Above a 40.6×20.2 mm servo case that ends at z 25.2, with a locating lip of 39.75×17.75×0.8, we need the piece that closes the gear room and mounts the servo in a dusty model car, 20,000 a year. At y 0 it holds an open 13×3.5 bearing at x −11 from z 30.5, above a 16.1 gear whose shaft leaves upward, 5.9 mm across, to an arm above z 36.4, and the tops of two 2 mm pins: at x 0.25, with a 15.6 gear up to z 30.4 and pin to z 33.8, and at x 9.85, with a gear up to z 31.85 and pin to z 34. Four M2 screws on 35.5×15.4 come from below to z 29.4, grommets in 4.5 mm holes on 49×10 clamp it at z 23.4, and a stall loads the bearing with 440 N, the first pin with 300 N and the mounts with 2.94 N m. A 15.8×11.4×0.1 label lies on top at x 0.5, flush with z 36.4.

Roof, tabs and bearing boss make a shape that would be slow to mill, so at 20,000 a year I die-cast it in A380. The outside has 2° of draft and the gear room 3°.

Seam, register, bearing seat, pin holes and screw holes are all cut from below in one set-up, so shaft and pins stand true to each other. The bearing seat is 0.006 mm tight and relieved over the inner ring. The pin holes are 2.02 mm, so the cover slides on.

A plain 6.4 mm hole would leave a 0.25 mm gap round the 5.9 mm shaft, and grit would fall through it into the open bearing and on to the gears. So the hole is bored out from below to 7.6 mm, up to z 35.4, for a greased 6×1 O-ring round the shaft, which goes in before the bearing. The bore leaves it 0.85 mm, a squeeze of 15%, and a 1 mm lip above holds it in.

At their pins, the gears end 2 to 4 mm below the ceiling. A rib 4.6 mm wide hangs down to them and holds the pins, so the roof over the gears can stay about 1.8 mm thick. Its lower faces stand 0.05 mm above the gears, as end play.

The tabs are 3.6 mm thick and blend into the end walls with 1.4 mm fillets. Their holes open to the ends through 3 mm slots. The M2 threads are 4.9 mm deep for 4.2 mm of screw.

The model, in CadQuery:

```python
"""Gear cover."""

import math
import cadquery as cq

CASE_L = 40.6
CASE_W = 20.2
SEAM = 25.2
ROOF = 36.2
TOP = 36.4
SCREW_PITCH = (35.5, 15.4)
SCREW_D = 2
SCREW_THREAD = 4.9
SCREW_TAP_DRILL = 1.6
SCREW_DRILLED = 6.1
SECOND_PINION, THIRD_WHEEL = (0.3, 13), (0.3, 51)  # module and count
THIRD_PINION, OUTPUT_WHEEL = (0.5, 14), (0.5, 31)


def pitch_r(teeth):
    module, count = teeth
    return module * count / 2


OUT_X = -11
CENTRE_X = OUT_X + pitch_r(OUTPUT_WHEEL) + pitch_r(THIRD_PINION)
OUTER_X = CENTRE_X + pitch_r(THIRD_WHEEL) + pitch_r(SECOND_PINION)
PIN_D = 2
CENTRE_PIN_L = 14
OUTER_PIN_L = 10
PIN_ROOM = 0.2
END_PLAY = 0.05
FIRST_L, SECOND_L, THIRD_L = 2.05, 5.8, 6.45  # the pinions' lengths
UPPER_OUTSIDE, UPPER_WIDTH = 13, 3.5
UPPER_Z = 30.5
RING_PRESS = 0.006
SEAT_TOP = UPPER_Z + UPPER_WIDTH
RELIEF_D, RELIEF_H = 11, 0.1  # the seat's shoulder bears on the outer ring alone
SEAL_D, SEAL_TOP = 7.6, 35.4  # room for a 6 x 1 O-ring round the 5.9 shaft, above the bearing
COVER_W, COVER_DRAFT, BOW_R, TAIL_R, CHEEK_R, EDGE_R = 20, 2, 50, 2.2, 3.1, 1.5
BULGE_X, BULGE_R, BULGE_BLEND = -1, 10.6, 5
CREST_X, CREST_R, SLOPE = -16.2, 2, 45
STEP_X, STEP_LEAN, STEP_R = 11, 25, 1.2
CHEEK_ROOT, CHEEK_TOP, CHEEK_ROUND, FACET_X, FACET_SLOPE = 8, 35.6, 2.3, 13.3, 19
FIELD_TOP, FIELD_SLOPE, FIELD_R = 34.8, 10, 0.9
TAB_Z, TAB_T, TAB_L, TAB_W, TAB_R, TAB_BLEND, TAB_HEEL = 23.4, 3.6, 54.5, 19, 1.8, 1.4, 0.8
MOUNT_PITCH, MOUNT_D, MOUNT_SLOT = (49, 10), 4.5, 3
PAD_R, PAD_L, PAD_W, PAD_DRAFT, SHAFT_HOLE = 4.7, 17.2, 13.2, 15, 6.4
PIP, PIP_PITCH = 1.1, (3.1, 12.2)
LABEL_X, LABEL_L, LABEL_W, LABEL_R, LABEL_T, LABEL_ROOM = 0.5, 15.8, 11.4, 0.8, 0.1, 0.2
ROOM_R, ROOM_END, CORE_DRAFT, CORE_R, BOSS_BLEND = 8.4, 10.3, 3, 0.8, 0.5
BOSS_Z, SPINE_W = 30.7, 4.6  # the face round the upper bearing, and the rib that holds the pins
CEILING = ((-20, 28.2), (-17.6, BOSS_Z), (-3.3, BOSS_Z), (-2.7, 34.4), (9.3, 34.4), (11.3, 32.7), (20, 31.3))
LIP_L = 39.8
LIP_W = 17.8
LIP_H = 0.8
LIP_LEAD = 0.15
REAM_LEAD, PIN_DRILL, PIN_LEAD, COVER_PIN_PLAY = 0.5, 1.9, 0.1, 0.02
BOW_X = BOW_R - CASE_L / 2
CHEEK_Y = COVER_W / 2 - CHEEK_R
CHEEK_X = math.sqrt((BOW_R - CHEEK_R) ** 2 - CHEEK_Y**2) - BOW_X
PIN_BOSS_Z = 21.8
PIN_SUNK = 2
HOOD_TOP = SEAM + LIP_H
FIRST_Z = PIN_BOSS_Z + END_PLAY
SECOND_Z = HOOD_TOP + END_PLAY
THIRD_Z = FIRST_Z + FIRST_L + END_PLAY
THIRD_TOP = THIRD_Z + THIRD_L
CENTRE_PIN_Z, OUTER_PIN_Z = PIN_BOSS_Z - PIN_SUNK, HOOD_TOP - PIN_SUNK
COVER_SEATS = [  # x, thrust face and floor
    (CENTRE_X, THIRD_TOP + END_PLAY, CENTRE_PIN_Z + CENTRE_PIN_L + PIN_ROOM),
    (OUTER_X, SECOND_Z + SECOND_L + END_PLAY, OUTER_PIN_Z + OUTER_PIN_L + PIN_ROOM),
]


def tan(degrees):
    return math.tan(math.radians(degrees))


def corners():
    """The four case screws' places."""
    return [(sx * SCREW_PITCH[0] / 2, sy * SCREW_PITCH[1] / 2) for sx in (-1, 1) for sy in (-1, 1)]


def level(z, x=0, y=0):
    """A horizontal workplane at that height."""
    return cq.Workplane("XY", origin=(x, y, z))


def turned(profile):
    """A solid of revolution about z, from its (radius, z) corners."""
    return cq.Workplane("XZ").polyline(profile).close().revolve(360, (0, 0, 0), (0, 1, 0))


def across(profile):
    """A prism right across the case, from its (x, z) corners."""
    return cq.Workplane("XZ").polyline(profile).close().extrude(CASE_W, both=True)


def above(x, z, slope):
    """What lies above a plane through that point, which falls towards +x."""
    drop = CASE_L * tan(slope)
    return across([(x - CASE_L, z + drop), (x + CASE_L, z - drop), (x + CASE_L, z + drop)])


def cover_plan(inset=0.0, bulge=True):
    """The cover's outline at the tabs' underside: bowed ends, and a swelling over the middle gears."""
    r, y = BOW_R - inset, COVER_W / 2 - inset
    x = math.sqrt(r**2 - y**2) - BOW_X
    outline = (
        cq.Workplane("XY")
        .moveTo(-x, -y)
        .lineTo(x, -y)
        .threePointArc((r - BOW_X, 0), (x, y))
        .lineTo(-x, y)
        .threePointArc((BOW_X - r, 0), (-x, -y))
        .close()
    )
    plan = (
        cq.Sketch()
        .face(outline.val())
        .vertices("<X")
        .fillet(TAIL_R - inset)
        .reset()
        .vertices(">X")
        .fillet(CHEEK_R - inset)
        .reset()
    )
    if bulge:
        notches = cq.selectors.BoxSelector(
            (BULGE_X - BULGE_R / 2, -BULGE_R, -1), (BULGE_X + BULGE_R / 2, BULGE_R, 1)
        )
        plan = (
            plan.push([(BULGE_X, 0)])
            .circle(BULGE_R)
            .reset()
            .clean()
            .vertices(notches)
            .fillet(BULGE_BLEND)
            .reset()
        )
    return plan


def cover_hump():
    """The high part, from the slope at the -x end to the step."""
    slope = (
        cq.Workplane("XZ")
        .polyline([
            (CREST_X + 1, ROOF + tan(SLOPE)),
            (CREST_X - 6, ROOF - 6 * tan(SLOPE)),
            (CREST_X - 6, ROOF + tan(SLOPE)),
        ])
        .close()
        .revolve(40, (BOW_X, 0, 0), (BOW_X, 1, 0))
        .rotate((BOW_X, 0, 0), (BOW_X, 0, 1), -20)
    )
    step = (
        across([
            (-CASE_L, 0),
            (STEP_X + ROOF * tan(STEP_LEAN), 0),
            (STEP_X, ROOF + 0.05),
            (-CASE_L, ROOF + 0.05),
        ])
        .faces(">Z")
        .edges(">X")
        .fillet(STEP_R)
    )

    def on_rim(edge):
        """Whether the edge is at the top of the walls, and not across the crest."""
        centre = edge.Center()
        crest = abs(centre.y) < 1 and abs(centre.x) < CASE_L / 2 - 2
        return edge.BoundingBox().zmin > SEAM and not crest

    return (
        level(TAB_Z)
        .placeSketch(cover_plan())
        .extrude(ROOF - TAB_Z, taper=COVER_DRAFT)
        .cut(slope)
        .faces(">Z")
        .edges("<X")
        .fillet(CREST_R)
        .edges()
        .filter(on_rim)
        .fillet(EDGE_R)
        .intersect(step)
    )


def cover_cheeks():
    """Two rounded cheeks at the +x end, each with a sloping oval facet."""
    length = CHEEK_X - CHEEK_ROOT
    return (
        level(TAB_Z, CHEEK_X - length / 2, CHEEK_Y)
        .slot2D(length + 2 * CHEEK_R, 2 * CHEEK_R)
        .extrude(CHEEK_TOP - TAB_Z, taper=COVER_DRAFT)
        .faces(">Z")
        .edges()
        .fillet(CHEEK_ROUND)
        .cut(above(FACET_X, CHEEK_TOP, FACET_SLOPE))
        .mirror("XZ", union=True)
    )


def cover_field():
    """The low field between the cheeks."""
    r, y = BOW_R - 0.05, CHEEK_Y + 0.5
    x = math.sqrt(r**2 - y**2) - BOW_X
    return (
        level(TAB_Z)
        .moveTo(CHEEK_ROOT, -y)
        .lineTo(x, -y)
        .threePointArc((r - BOW_X, 0), (x, y))
        .lineTo(CHEEK_ROOT, y)
        .close()
        .extrude(ROOF - TAB_Z, taper=COVER_DRAFT)
        .cut(above(STEP_X, FIELD_TOP, FIELD_SLOPE))
        .faces(">Z")
        .edges(">X")
        .fillet(FIELD_R)
    )


def cover_tabs():
    """Both mounting tabs, with their blends into the end walls."""
    half = [
        (TAB_L / 2, TAB_W / 2),
        (CASE_L / 2 - 1, COVER_W / 2 - 0.15),
        (1 - CASE_L / 2, COVER_W / 2 - 0.15),
        (-TAB_L / 2, TAB_W / 2),
    ]
    points = [cq.Vector(x, y) for x, y in half] + [cq.Vector(-x, -y) for x, y in half]
    plan = (
        cq.Sketch()
        .face(cq.Wire.makePolygon(points, close=True))
        .vertices("<X or >X")
        .fillet(TAB_R)
        .reset()
    )
    walls = level(TAB_Z).placeSketch(cover_plan(inset=0.1, bulge=False)).extrude(TAB_T + 2, taper=COVER_DRAFT)
    foot = cq.selectors.BoxSelector(
        (-CASE_L / 2 - 1, -COVER_W / 2 - 1, TAB_Z + TAB_T - 0.1),
        (CASE_L / 2 + 1, COVER_W / 2 + 1, TAB_Z + TAB_T + 0.1),
    )
    return (
        level(TAB_Z)
        .box(TAB_L + 4, COVER_W + 6, TAB_T, centered=(True, True, False))
        .union(walls)
        .edges(foot)
        .fillet(TAB_BLEND)
        .intersect(level(TAB_Z).placeSketch(plan).extrude(TAB_T + 3, taper=COVER_DRAFT))
    )


def cover_pad():
    """The keyhole pad round the shaft and the label, and four pips beside it."""
    plan = (
        cq.Sketch()
        .push([(OUT_X, 0)])
        .circle(PAD_R)
        .reset()
        .push([(LABEL_X, 0)])
        .rect(PAD_L, PAD_W)
        .reset()
        .clean()
        .vertices()
        .fillet(LABEL_R)
        .reset()
    )
    pip = cq.Sketch().rect(PIP, PIP).vertices().fillet(PIP / 4).reset()
    label = (
        cq.Sketch()
        .push([(LABEL_X, 0)])
        .rect(LABEL_L + 2 * LABEL_ROOM, LABEL_W + 2 * LABEL_ROOM)
        .reset()
        .vertices()
        .fillet(LABEL_R + LABEL_ROOM)
        .reset()
    )

    def down(x=0):
        """A workplane on the pad's top, facing down."""
        return cq.Workplane(cq.Plane(origin=(x, 0, TOP), xDir=(1, 0, 0), normal=(0, 0, -1)))

    pad = down().placeSketch(plan).extrude(TOP - ROOF, taper=-PAD_DRAFT)
    pips = down(OUT_X).rarray(*PIP_PITCH, 2, 2).placeSketch(pip).extrude(TOP - ROOF, taper=-PAD_DRAFT)
    recess = down().placeSketch(label).extrude(LABEL_T, taper=PAD_DRAFT)  # the label's recess
    return pad.cut(recess).union(pips)


def cover_skin():
    """The cover's outside, solid."""
    return cover_hump().union(cover_cheeks()).union(cover_field()).union(cover_tabs()).union(cover_pad())


def cover_underside(seam):
    """What lies between the tabs' heels, up to that height."""
    heel = CASE_L / 2 + 0.2
    return across([(-heel - TAB_HEEL, TAB_Z), (heel + TAB_HEEL, TAB_Z), (heel, seam), (-heel, seam)])


def cover_spine(x, face):
    """A rib from the bearing's boss to a gear pin, which hangs from the ceiling down to that face."""
    ceiling, start = max(z for _, z in CEILING), OUT_X + UPPER_OUTSIDE / 2
    root = cq.selectors.BoxSelector(
        (-CASE_L / 2, -CASE_W / 2, ceiling - 0.1), (CASE_L / 2, CASE_W / 2, ceiling + 0.1)
    )
    return (
        level(face, (start + x) / 2)
        .slot2D(x - start + SPINE_W, SPINE_W)
        .extrude(ceiling + 0.5 - face, taper=-CORE_DRAFT)
        .union(level(ceiling).box(2 * CASE_L, 2 * CASE_W, 1, centered=(True, True, False)))
        .edges(root)
        .fillet(BOSS_BLEND)
    )


def cover_room():
    """The gear room as it is cored, with the bearing's boss and the spine for the pins left standing."""
    side = (
        across([*CEILING, (CEILING[-1][0], TAB_Z), (CEILING[0][0], TAB_Z)])
        .edges("|Y")
        .filter(lambda e: CEILING[0][0] + 1 < e.Center().x < CEILING[-1][0] - 1)
        .fillet(1.5)
    )
    width = 2 * (ROOM_R + tan(CORE_DRAFT))
    room = (
        level(SEAM - 1, (OUT_X + ROOM_END) / 2)
        .slot2D(ROOM_END - OUT_X + width, width)
        .extrude(ROOF - SEAM, taper=CORE_DRAFT)
        .intersect(side)
        .edges("not |Y")
        .filter(lambda e: e.BoundingBox().zmin > SEAM)
        .fillet(CORE_R)
    )
    for x, face, _ in COVER_SEATS:
        room = room.cut(cover_spine(x, face))
    # lead-in and core of the bearing's seat
    seat = UPPER_OUTSIDE / 2
    core = turned([
        (0, BOSS_Z - 1),
        (seat + 0.25, BOSS_Z - 1),
        (seat + 0.2, BOSS_Z),
        (seat - 0.3, BOSS_Z + 0.7),
        (seat - 0.5, SEAT_TOP - 0.3),
        (0, SEAT_TOP - 0.3),
    ])
    return room.union(core.translate((OUT_X, 0, 0)))


def bearing_seat(outside, mouth, hole_d, shoulder, end):
    """A bored seat, relieved over the inner ring, and the shaft's hole above it."""
    seat, relief = (outside - RING_PRESS) / 2, shoulder + RELIEF_H
    return turned([
        (0, mouth),
        (seat, mouth),
        (seat, shoulder),
        (RELIEF_D / 2, shoulder),
        (RELIEF_D / 2, relief),
        (hole_d / 2, relief),
        (hole_d / 2, end),
        (0, end),
    ])


def pin_seat(mouth, floor, d):
    """A blind reamed hole for a gear pin, with its lead-in, and a shoulder where the flat drill runs on past the reamer."""
    end = floor + REAM_LEAD
    return turned([
        (0, mouth),
        (d / 2 + PIN_LEAD, mouth),
        (d / 2, mouth + PIN_LEAD),
        (d / 2, floor),
        (PIN_DRILL / 2, floor),
        (PIN_DRILL / 2, end),
        (0, end),
    ])


def blind_hole(mouth, d, depth, drill, drilled):
    """A hole upward from that height, which ends in the drill's point."""
    return turned([
        (0, mouth),
        (d / 2, mouth),
        (d / 2, mouth + depth),
        (drill / 2, mouth + depth),
        (drill / 2, mouth + drilled),
        (0, mouth + drilled + drill / 2 / tan(59)),
    ])


cover = cover_skin().cut(cover_underside(SEAM)).cut(cover_room())

# register for the centre case's lip
cover = cover.cut(level(SEAM).slot2D(LIP_L, LIP_W).extrude(LIP_H + LIP_LEAD))

# keyholes for the mounting grommets
cover = cover.cut(level(TAB_Z).rarray(*MOUNT_PITCH, 2, 2).circle(MOUNT_D / 2).extrude(TAB_T + TAB_BLEND))
cover = cover.cut(
    level(TAB_Z)
    .rarray(TAB_L, MOUNT_PITCH[1], 2, 2)
    .rect(TAB_L - MOUNT_PITCH[0], MOUNT_SLOT)
    .extrude(TAB_T + TAB_BLEND)
)

cover = cover.cut(bearing_seat(UPPER_OUTSIDE, BOSS_Z, SHAFT_HOLE, SEAT_TOP, TOP).translate((OUT_X, 0, 0)))

# the O-ring's seat
cover = cover.cut(level(SEAT_TOP, OUT_X).circle(SEAL_D / 2).extrude(SEAL_TOP - SEAT_TOP))

for x, face, floor in COVER_SEATS:
    cover = cover.cut(pin_seat(face, floor, PIN_D + COVER_PIN_PLAY).translate((x, 0, 0)))
for x, y in corners():
    screw_hole = blind_hole(SEAM, SCREW_D, SCREW_THREAD, SCREW_TAP_DRILL, SCREW_DRILLED)
    cover = cover.cut(screw_hole.translate((x, y, 0)))

result = cover
```
